A flask tray sits above an orbiting carrier plate, and a spacer along its front and rear edges joins the two. The spacer stays on the tray when that is lifted out for washing. Datum: the tray's centre, at its underside.

- Tray: 2.7 mm sheet with a rim bent down all round, inner faces at x and y ±225.8, inside bend radius 2.7.
- The rim has 4.5 mm holes at x ±166 and ±196, 8.3 mm down.
- M6 screws go down through the tray at x ±208, y ±213.1, into threads in the carrier.
- Bolt heads stand 12.5 mm above the carrier, and screw tips hang 4 mm below the tray. They must not meet.
- Each spacer takes 120 N down and 320 N sideways, reversing eight times a second.
- Wet, wiped with ethanol.
- Two per shaker, so 1,200 a year.

Bolt heads and screw tips need 12.5 + 4 = 16.5 mm between tray and carrier. A bar 19.05 mm high leaves 2.6 mm to spare. I saw it from 25.4 × 19.05 mm 6061-T6 bar, which is light and easily drilled and tapped.

Two 6.6 mm holes down the middle let the M6 screws clamp tray, bar and carrier in one stack. Friction then takes the side load: 320 / (2 × 0.15) = 1.1 kN per screw.

Four M4 threads in the outer face take screws through the tray's rim. They keep the bar on the tray when the M6 screws are out, so nothing is loose during washing.

A square upper edge would run into the tray's bend, so the bar is bevelled by 3 mm there. A bevel of 2 mm is too little for an inside radius of 2.7 mm: its edges would still overlap the bend by 0.08 mm, and the bar couldn't seat flat. The bar is 440 mm long, and its ends stop 3 mm before the bends of the side rims.

The part in FreeCAD (millimetres):

```python
"""Platform rail: the front spacer. The origin is the centre of the tray's top face, 2.66 above the brief's datum."""

import FreeCAD as App
import Part
from FreeCAD import Vector

BOTH = (-1, 1)
PLATFORM = 457
PLATFORM_T = 2.66
RAIL, RAIL_L = (25.4, 19.05), 440
RAIL_Y = PLATFORM / 2 - PLATFORM_T
CORNER_HOLES = [Vector(x * 208, RAIL[0] / 2 - RAIL_Y, 0) for x in BOTH]
RIM_HOLES = [Vector(x, -PLATFORM / 2, -11) for x in (-196, -166, 166, 196)]


def holes(places, d, reach, way):
    """Cutters for a round hole at each place, going reach along way."""
    return [Part.makeCylinder(d / 2, reach, p, way) for p in places]


w, h = RAIL
x, y, z = -RAIL_L / 2, -RAIL_Y, -PLATFORM_T
profile = Part.makePolygon([
    Vector(x, y, z - h),
    Vector(x, y + w, z - h),
    Vector(x, y + w, z),
    Vector(x, y + 3, z),  # bevel, larger than the tray's inside bend radius of 2.66
    Vector(x, y, z - 3),
    Vector(x, y, z - h),
])
rail = Part.Face(profile).extrude(Vector(RAIL_L, 0, 0))
rail = rail.cut(holes(CORNER_HOLES, 6.6, 25, Vector(0, 0, -1)))
rail = rail.cut(holes(RIM_HOLES, 4, PLATFORM_T + 12, Vector(0, 1, 0)))

result = rail
Part.show(result)
```
